Welding current must not stray from a spot welding gun into the robot that carries it. This piece parts the two and keeps them concentric. All positions are from the tool axis.

- Robot side: steel face 160 across, with an 80 H7 recess 8 deep.
- Gun side: 12 mm plate with an 80 H7 through bore. One edge of the plate is cut off straight, 65.5 from the axis.
- Six M10 screws on a 125 circle, each in an insulating bush 12.9 across.
- One 10 mm ceramic dowel at radius 62.5, midway between two screws.
- Screw preload 30 kN each; peak torque 610 N m, to be held by friction.
- Water mist and metal dust.
- 400 a year.

Screw preload passes straight through this piece, so it must not creep. I choose phenolic laminate and make the clamped part a plain 2 mm web. Load spreads over the whole shared face: 180 kN on about 13,000 mm², or 14 MPa, which is modest for laminate. A thicker web would only move the heavy gun further from the wrist.

Spigots on both sides do the centring. They are 79.96 mm across, 6 mm long into the robot's recess and 5 mm into the gun's plate, and neither runs the full depth. A 60 mm bore takes out material that does no work.

The screw holes are 13 mm, to fit over the bushes, and the dowel hole is 10.2 mm, so the ceramic pin does not load the laminate's edge. Friction holds 180 kN x 0.15 x 62.5 mm = 1,690 N m, well above 610. Round faces and spigots make turning the natural process.

The model, in build123d:

```python
"""Insulating disc."""

from collections import namedtuple
from math import acos, atan2, cos, degrees, dist, radians, sin, tan
from build123d import *

PLAY = 0.04  # comes off small spigots and sliding shafts
LEAD_IN = 0.6
TAPER = 1 / 10  # of electrode seats, ISO 1089
DRILL_POINT = 140
PITCH = {3: 0.5, 4: 0.7, 5: 0.8, 6: 1, 8: 1.25, 10: 1.5, 12: 1.75, 16: 2, 20: 2.5}
WAYS = {"+X": (1, 0, 0), "-X": (-1, 0, 0), "+Y": (0, 1, 0), "-Y": (0, -1, 0), "+Z": (0, 0, 1), "-Z": (0, 0, -1)}
MIDDLE = (0, 0)
Facing = namedtuple("Facing", "name side level shape height")
Pocket = namedtuple("Pocket", "name side level shape depth")
Seat = namedtuple("Seat", "name side level at d depth fit", defaults=[True])
Slit = namedtuple("Slit", "name side level shape width")
Taper = namedtuple("Taper", "name side level at d depth")
Bevel = namedtuple("Bevel", "name side level shape size")
Holes = namedtuple("Holes", "name side level points d depth thread sink ream point", defaults=[0, None, False, DRILL_POINT])


def spot(side, level, at=MIDDLE):
    u, v = at
    return Vector({"X": (level, u, v), "Y": (u, level, v), "Z": (u, v, level)}[side[-1]])


def on(side, level, at=MIDDLE, spin=0):
    """A place on a face, with z out of it."""
    return Plane(spot(side, level, at), WAYS["+Y" if side[1] == "X" else "+X"], WAYS[side]).location * Rot(0, 0, spin)


def polar(radius, angle, about=MIDDLE):
    return about[0] + radius * cos(radians(angle)), about[1] + radius * sin(radians(angle))


def bolt_circle(d, count, start=0, about=MIDDLE, group=(0,)):
    return [polar(d / 2, start + 360 * k / count + step, about) for k in range(count) for step in group]


def corners(*points, r=0):
    """A polygon (u, v, radius) as a shape. A shape is the discs that a belt runs round anticlockwise; hollow ones have a negative radius."""
    if sum(a[0] * b[1] - a[1] * b[0] for a, b in zip(points, points[1:] + points[:1])) < 0:
        points = points[::-1]
    discs = []
    for before, here, after in zip(points[-1:] + points[:-1], points, points[1:] + points[:1]):
        radius = here[2] if len(here) > 2 else r
        a, b = ((Vector(p[:2]) - Vector(here[:2])).normalized() for p in (before, after))
        centre = Vector(here[:2]) + (a + b) * (radius / abs(a.cross(b).Z) if radius else 0)
        discs.append((centre.X, centre.Y, radius if b.cross(a).Z > 0 else -radius))
    return discs


def oblong(u0, u1, v0, v1, r=0):
    return corners((u0, v0), (u1, v0), (u1, v1), (u0, v1), r=r)


def outline(axis, level, shape):
    """The sketch of a shape, square to an axis."""
    normals = [degrees(atan2(b[1] - a[1], b[0] - a[0]) - acos((a[2] - b[2]) / dist(a[:2], b[:2]))) for a, b in zip(shape, shape[1:] + shape[:1]) if a != b]
    with BuildSketch({"X": Plane.YZ.offset(level), "Y": Plane.XZ.offset(-level), "Z": Plane.XY.offset(level)}[axis[-1]]) as sketch:
        if len(shape) == 1:
            with Locations(shape[0][:2]):
                Circle(shape[0][2])
        else:
            edges = []
            for k, (u, v, r) in enumerate(shape):
                enter, leave, after = normals[k - 1], normals[k], shape[(k + 1) % len(shape)]
                turn = (leave - enter) % 360 - (360 if r < 0 else 0)
                if r:
                    edges.append(Edge.make_three_point_arc(*(polar(r, enter + turn * part, (u, v)) for part in (0, 0.5, 1))))
                edges.append(Edge.make_line(polar(r, leave, (u, v)), polar(after[2], leave, after[:2])))
            make_face(edges)
    return sketch.sketch


def chamfered(profile):
    """A turned profile (r, z, chamfer) as plain points."""
    points = []
    for before, here, after in zip(profile[-1:] + profile[:-1], profile, profile[1:] + profile[:1]):
        if len(here) == 2:
            points.append(here)
        else:
            points += [tuple(here[i] + (p[i] - here[i]) * here[2] / dist(p[:2], here[:2]) for i in (0, 1)) for p in (before, after)]
    return points


def half_section(profile):
    return outline("Y", 0, corners(*chamfered(profile)))


def tap_drill(d):
    return round(d - PITCH[d] + 0.01, 1)


def hole_profile(holes):
    """One hole from its mouth down: counterbore, thread, drilled length and point."""
    r = (tap_drill(holes.d) if holes.thread else holes.d) / 2
    mouth, sunk = (holes.sink[0] / 2, holes.sink[1]) if holes.sink else (holes.d / 2, 0)
    points = [(0, 0), (mouth, 0)] + [(mouth, -sunk), (holes.d / 2, -sunk)] * bool(sunk)
    points += [(holes.d / 2, -holes.thread), (r, -holes.thread)] * bool(holes.thread)
    return points + [(r, -holes.depth), (0, -holes.depth - r / tan(radians(holes.point / 2)))]


def machine(features):
    """Cuts bevels, facings, slits, pockets, seats and holes from the part that is being built."""
    bores = []
    for cut in features:
        if isinstance(cut, Bevel):
            chamfer(edges().filter_by_position(Axis.Z, cut.level - 0.01, cut.level + 0.01), cut.size)
            continue
        if isinstance(cut, (Facing, Slit, Pocket)):
            extrude(outline(cut.side, cut.level, cut.shape), -cut.depth if isinstance(cut, Pocket) else cut[-1], dir=WAYS[cut.side], mode=Mode.SUBTRACT)
            continue
        if isinstance(cut, Seat):
            mouth = [(cut.d / 2 + LEAD_IN, 0), (cut.d / 2, -LEAD_IN)] if cut.fit else [(cut.d / 2, 0)]
            tool, points = turned([(0, 0), *mouth, (cut.d / 2, -cut.depth), (0, -cut.depth)]), [cut.at]
        elif isinstance(cut, Taper):
            tool, points = turned([(0, 0), (cut.d / 2, 0), ((cut.d - TAPER * cut.depth) / 2, -cut.depth), (0, -cut.depth)]), [cut.at]
        else:
            tool, points = turned(hole_profile(cut)), cut.points
        bores += [on(cut.side, cut.level, at) * tool for at in points]
    if bores:
        add(bores, mode=Mode.SUBTRACT)


def turned(profile, features=()):
    with BuildPart() as part:
        revolve(half_section(profile), Axis.Z)
        machine(features)
    return part.part


def spigot_radius(d):
    """The radius of a spigot, with PLAY off its diameter."""
    return (d - PLAY) / 2


BACKLASH = 0.1


def tip(gear):
    return gear.module * (gear.teeth / 2 + 1)


Turning = namedtuple("Turning", "profile cuts gear keyway", defaults=[(), None, None])


def involute(radius, pitch_radius):
    """Degrees by which a 20 degree flank at that radius has fallen back from its pitch point."""
    base = pitch_radius * cos(radians(20))
    return degrees(tan(angle := acos(min(base / radius, 1))) - angle - tan(radians(20)) + radians(20))


def tooth_gaps(gear):
    pitch = gear.module * gear.teeth / 2
    root = pitch - 1.25 * gear.module
    flank = [(r, 90 / gear.teeth - degrees(BACKLASH / 2 / pitch) - involute(r, pitch)) for r in (root, pitch, tip(gear) + 0.2)]
    edges = []
    for k in range(gear.teeth):
        here, after = 360 * k / gear.teeth, 360 * (k + 1) / gear.teeth
        rise, fall = ([polar(r, here + s * a) for r, a in flank] for s in (-1, 1))
        edges += [Edge.make_three_point_arc(*rise), Edge.make_line(rise[-1], fall[-1]), Edge.make_three_point_arc(*fall[::-1]), Edge.make_line(fall[0], polar(root, after - flank[0][1]))]
    with BuildSketch(Plane.XY.offset(gear.start)) as sketch:
        add(Face(Wire.make_circle(tip(gear) + 1), [Wire(edges)]))
    return sketch.sketch


FLANGE_D = 160
FLANGE_PILOT = 80
TOOL_SCREWS, TOOL_DOWEL = bolt_circle(125, 6, 30), [(62.5, 0)]
DISC_T = 2
DISC_SPIGOT = spigot_radius(FLANGE_PILOT)
TOOL_BUSH_D = 13
INSULATING_DISC = Turning([(30, -5), (DISC_SPIGOT, -5, LEAD_IN), (DISC_SPIGOT, 0), (FLANGE_D / 2 - 1, 0), (FLANGE_D / 2 - 1, DISC_T), (DISC_SPIGOT, DISC_T), (DISC_SPIGOT, DISC_T + 6, LEAD_IN), (30, DISC_T + 6)],
                          [Holes("bolt holes", "+Z", DISC_T, TOOL_SCREWS, TOOL_BUSH_D, DISC_T + 1), Holes("dowel hole", "+Z", DISC_T, TOOL_DOWEL, 10.2, DISC_T + 1)])
piece = INSULATING_DISC

with BuildPart() as part:
    revolve(half_section(piece.profile), Axis.Z)
    if slot := piece.keyway:
        extrude(outline("Z", 0, oblong(0, slot.to, -slot.width / 2, slot.width / 2)), 100, both=True, mode=Mode.SUBTRACT)
    machine(piece.cuts)
    if gear := piece.gear:
        extrude(tooth_gaps(gear), gear.end - gear.start, dir=WAYS["+Z"], mode=Mode.SUBTRACT)

result = part.part
```
